A field coil on an alternator's rotor needs insulation at its two flat faces: below, against the rotor's hub, and above, against the pole shoe and a steel bar that holds the coil's ends.

- Datum: the pole's middle.
- The pole with its wrapping is 439 x 121 mm, with corner radii of 12.5 mm. The coil round it measures 500 x 182 mm outside.
- The shoe is in one piece with the pole, and 196 mm wide. The insulation goes on before the coil is wound.
- Rings on the rotor's ends stand 252 mm from the middle.
- At overspeed each end of the coil presses outward with an estimated 11 kN, on a bar 80 mm wide.
- The field has about 130 V, and surges are clamped at 840 V.
- Class H, 180 °C; impregnated with varnish.
- 1,200 a year.

Each face gets a flat frame of 1.5 mm aramid, laser cut. Aramid stands class H heat, and it bends without cracking, which the fitting needs.

- **Slit:** the shoe is wider than the pole, so a closed frame could never get past it. A 0.5 mm slit in one long side lets the collar be sprung open and closed round the pole.
- **Inside:** 439 x 121 mm, close round the wrapped pole, so no bare iron shows beside it.
- **Outside:** 503 x 185 mm, 1.5 mm beyond the coil all round. The ends stay 0.5 mm short of the rotor's end rings.
- **Pressure:** under the steel bar it is 11,000 / (80 x 30.5) = 4.5 MPa, which is light for dense aramid board.
- **Voltage:** a surge puts 840 / 1.5 = 560 V on each millimetre, a small part of what aramid stands.

The same collar serves above and below the coil.

The model, in CadQuery:

```python
"""Coil collar. One lies under a field coil, and one between it and the shoe and support. It is slit at one side, and sprung round the wrapped pole."""

import cadquery as cq

CORE_L = 400
PAPER_T = 0.5
COLLAR_T = 1.5
POLE_W = 120
COIL_T = 31
POLE_END_L = 16
DAMPER_T = 3


def pole_plate(over):
    """Round a pole's body and its two ends, so far out."""
    return (
        cq.Workplane("XY")
        .rect(CORE_L + 2 * (DAMPER_T + POLE_END_L + over), POLE_W + 2 * over)
        .extrude(COLLAR_T)
        .edges("|Z")
        .fillet(12 + over)
    )


slit = cq.Workplane("XY").center(0, POLE_W / 2).rect(0.5, POLE_W).extrude(COLLAR_T)

result = pole_plate(COIL_T + COLLAR_T).cut(pole_plate(PAPER_T)).cut(slit)
```
